Samples in a vacuum drying oven stand on removable trays that slide on pairs of plain rails and must pass heat from the rails to the load at up to 260 °C, since no air does so. The rails are 20 mm wide and fixed to side walls 419 mm apart, so that their inner edges are 379 mm apart; the seal at the mouth narrows the way in to 413 mm, the chamber is 368 mm deep, and the levels are 53 mm apart, with 45 mm dishes to fit between them. Each tray carries 50 N spread over its floor, is lifted out by hand and wiped with ethanol, and 7,500 are needed a year.

Heat has to travel from two edges to the middle, so I choose aluminium 5052-H32, which conducts far better than stainless steel and keeps the tray at about 0.66 kg. It is laser cut from 1.5 mm sheet and bent up on four sides.

At 406 mm wide it passes the mouth with 3.5 mm to spare on each side. Pushed against one wall, it still laps the other rail by 7 mm. It is 362 mm deep, 6 mm less than the chamber.

The 13 mm rims keep dishes on the tray and stiffen the floor. Across the 379 mm between rails, 50 N gives 50 x 379 / 8 = 2,370 N·mm, or about 15 MPa at the top of the rims. The front and back rims run the full width and lap the ends of the side rims, so the corners stay open and need no weld. The surface is polished for wiping.

The model, in CadQuery:

```python
"""Tray."""

import cadquery as cq

TRAY_W = 406
TRAY_D = 362
TRAY_H = 13
TRAY_T = 1.5
UP = (True, True, False)


def folded(width, length, height, t):
    """Sheet bent square into a channel along Y, with its base on the XY plane."""
    outside = cq.Workplane("XY").box(width, length, height, centered=UP).edges("|Y and <Z").fillet(2 * t)
    inside = (
        cq.Workplane("XY", origin=(0, 0, t))
        .box(width - 2 * t, length, height - t, centered=UP)
        .edges("|Y and <Z")
        .fillet(t)
    )
    return outside.cut(inside)


e = 2 * TRAY_T
sides = folded(TRAY_W, TRAY_D - 2 * e, TRAY_H, TRAY_T)
ends = folded(TRAY_D, TRAY_W - 2 * e, TRAY_H, TRAY_T).rotate((0, 0, 0), (0, 0, 1), 90)
rims = (  # front and back rims lap the corners
    cq.Workplane("XY", origin=(0, 0, e))
    .rarray(1, TRAY_D - TRAY_T, 1, 2)
    .rect(TRAY_W, TRAY_T)
    .extrude(TRAY_H - e)
)

result = sides.union(ends).union(rims)
```
